One pin is to do two jobs on a pool cleaner: charging contact, and electrode that senses water. Both kinds pass through a 3 mm plastic wall in a 2.92 mm hole and must stand 7 mm out on the wet side. The charger's plug takes a 3 mm pin.

Zero is the wall's dry face. On that side resin is poured 2.2 mm deep round the pin, in a cup at least 6.8 mm across. The lead joins behind the resin, and is fixed to the pin before the pin goes in; its insulation is up to 1.6 mm across.

It carries 1.8 A when charging. Pushing the plug on loads it inward with up to 20 N. It stays in chlorinated water for hours and must not corrode or leak. 200,000 a year.

Plated brass would wear through to the base metal and corrode, above all as an electrode. Solid 316 needs no plating. Under a steady voltage it too would pit in chlorinated water, so the electrodes must be read with short pulses that change polarity each time. At 200,000 a year it is headed from wire with hardly any waste.

The pin is 3 mm thick and 10 mm long from the wall's dry face, so 7 mm stand out. It is 0.08 mm thicker than its hole and is pressed in from the dry side until a collar, 4.8 mm across and 1.2 mm thick, meets the wall.

The resin covers the collar by 1 mm. The plug's push then loads the resin through the collar, and not the press fit alone.

Stainless is awkward to solder, so the 5 mm tail has a blind hole, 1.2 mm wide and 4.5 mm deep, in which the bared lead is crimped. The hole stops short of the collar, so water can't creep through the pin.

The lead sets the hole's width. Under 1.6 mm insulation the strands come to 0.5 mm² at most, and 1.2 mm suits 0.2 to 0.5 mm². A hole of 1.8 mm suits a lead of 1.5 mm²; these strands would fill only a fifth of its 2.54 mm², too little for a sound crimp. The tail is 2.4 mm across, so that its wall is 0.6 mm thick. A hole so narrow and deep is drilled after heading.

CAD program (FreeCAD, mm):

```python
"""Contact pin. Its origin is on the collar's bearing face. Its lead is crimped into the hollow tail first; then it is pressed in by the collar, and potted."""

import FreeCAD as App
import Part
from FreeCAD import Vector

PIN_R, PIN_L, PIN_COLLAR, PIN_TAIL, TAIL_R = 1.5, 10, 1.2, 5, 1.2
CRIMP_R, CRIMP_L = 0.6, 4.5  # the crimp hole suits a lead of 0.2 to 0.5 mm2
PIN_END = -PIN_COLLAR - PIN_TAIL
PIN_PROFILE = [(0, PIN_L), (PIN_R - 0.4, PIN_L), (PIN_R, PIN_L - 0.6), (PIN_R, 0), (2.4, 0), (2.4, -PIN_COLLAR), (TAIL_R, -PIN_COLLAR), (TAIL_R, PIN_END), (CRIMP_R, PIN_END), (CRIMP_R, PIN_END + CRIMP_L), (0, PIN_END + CRIMP_L)]

points = [Vector(x, 0, z) for x, z in PIN_PROFILE]
profile = Part.Face(Part.makePolygon(points + points[:1]))

result = profile.revolve(Vector(0, 0, 0), Vector(0, 0, 1), 360)
Part.show(result)
```
